This part carries a hand-cranked bench machine of about 50 kg and ties it to a steel bench. Measured from the centre of the bench pad (350 x 130 mm), the bench has M10 tapped holes at ±140 mm along and ±38 mm across. Two upright steel plates, 200 mm wide, stand on the part, one 40 mm thick and centred 28.75 mm forward, the other 25 mm thick and centred 36.25 mm back. In its lower edge each has M10 threads at ±58 mm and 10 mm pin holes, 17 mm deep, at ±38 mm. A sheet cover between them has a foot at each end, held by an M5 screw at ±103 mm, 7.5 mm back. The worst load is a 175 N push on the handle, up to 720 mm above the bench. We need 150 a year for an indoor workshop.

The handle's moment is small: 175 N x 0.72 m over bolts 280 mm apart is 450 N, shared by two bolts. Screw heads and pins set the thickness, so a plain S235 flat bar does, milled, drilled and painted.

It is 296 x 110 x 20 mm, which covers both uprights and stays inside the pad. The upright plates are screwed from below. Counterbores 18 mm wide and 11 mm deep sink the M10 heads clear of the bench and leave 9 mm of steel under them. Four 10 mm through-holes take the pins that locate the uprights.

The bench bolts sit in 11 mm slots, open at the ends, so a cutter can run straight in. The slots reach 7 mm inside the bolts' nominal place, which allows for bench holes that are off along the length. The M5 threads for the cover are blind, 13 mm deep.

CAD program (FreeCAD, mm):

```python
"""Base."""

import FreeCAD as App
import Part
from FreeCAD import Vector

EDGE = 0.8
TAP_DEPTH = {4: (9, 11), 5: (13, 15), 6: (11, 13), 8: (14, 17), 10: (19, 23), 12: (25, 29)}  # thread, drill
CLEAR = {4: 4.5, 5: 5.5, 6: 6.6, 10: 11, 12: 13.5}
BASE_L, BASE_W, BASE_T = 296, 110, 20
BOLT_Y = 38
BOLT_SLOT_X = 133
FRONT_T = 40
GAP = 32.5
REAR_T = 25
REAR_Y = FRONT_T + GAP
BACK_Y = REAR_Y + REAR_T
FRAME_YS = (FRONT_T / 2, REAR_Y + REAR_T / 2)
FOOT_SCREW_X, FOOT_PIN_X, FOOT_CBORE = 58, 38, (18, 11)
FOOT_PIN_D = 10
GEAR_Y = FRONT_T + GAP / 2
STRIP_SCREW_X = 103
DOWN = Vector(0, 0, -1)


def drilled(d, depth):
    """What a 118 degree drill takes out below z = 0."""
    hole = Part.makeCylinder(d / 2, depth, Vector(0, 0, 0), DOWN)
    tip = Part.makeCone(d / 2, 0, 0.3 * d, Vector(0, 0, -depth), DOWN)
    return hole.fuse(tip)


def tap_drill(d):
    return {4: 3.3, 5: 4.2, 6: 5, 8: 6.8, 10: 8.5, 12: 10.2}[d]


def tapped(d):
    """A blind thread below z = 0."""
    thread, drill = TAP_DEPTH[d]
    bore = Part.makeCylinder(d / 2, thread, Vector(0, 0, 0), DOWN)
    return drilled(tap_drill(d), drill).fuse(bore).removeSplitter()


def base_holes(x):
    return [(side * x, y - BACK_Y / 2) for y in FRAME_YS for side in (-1, 1)]


def slot(length, d, height):
    """A slot along x, centred on the origin, from z = 0 up."""
    h, r = (length - d) / 2, d / 2
    a, b, c, e = Vector(-h, -r, 0), Vector(h, -r, 0), Vector(h, r, 0), Vector(-h, r, 0)
    outline = Part.Wire([
        Part.LineSegment(a, b).toShape(),
        Part.Arc(b, Vector(h + r, 0, 0), c).toShape(),
        Part.LineSegment(c, e).toShape(),
        Part.Arc(e, Vector(-h - r, 0, 0), a).toShape(),
    ])
    return Part.Face(outline).extrude(Vector(0, 0, height))


base = Part.makeBox(BASE_L, BASE_W, BASE_T, Vector(-BASE_L / 2, -BASE_W / 2, 0))
top_edges = [e for e in base.Edges if all(abs(v.Z - BASE_T) < 1e-6 for v in e.Vertexes)]
base = base.makeChamfer(EDGE, top_edges)

cuts = []
bolt_slot = slot(BASE_L - 2 * BOLT_SLOT_X + CLEAR[10], CLEAR[10], BASE_T)
for x in (-BASE_L / 2, BASE_L / 2):
    for y in (-BOLT_Y, BOLT_Y):
        cuts.append(bolt_slot.translated(Vector(x, y, 0)))
for x, y in base_holes(FOOT_SCREW_X):
    cuts.append(Part.makeCylinder(CLEAR[10] / 2, BASE_T, Vector(x, y, 0)))
    cuts.append(Part.makeCylinder(FOOT_CBORE[0] / 2, FOOT_CBORE[1], Vector(x, y, 0)))
for x, y in base_holes(FOOT_PIN_X):
    cuts.append(Part.makeCylinder(FOOT_PIN_D / 2, BASE_T, Vector(x, y, 0)))
for x in (-STRIP_SCREW_X, STRIP_SCREW_X):
    cuts.append(tapped(5).translated(Vector(x, GEAR_Y - BACK_Y / 2, BASE_T)))
for tool in cuts:
    base = base.cut(tool)

result = base.removeSplitter()
Part.show(result)
```
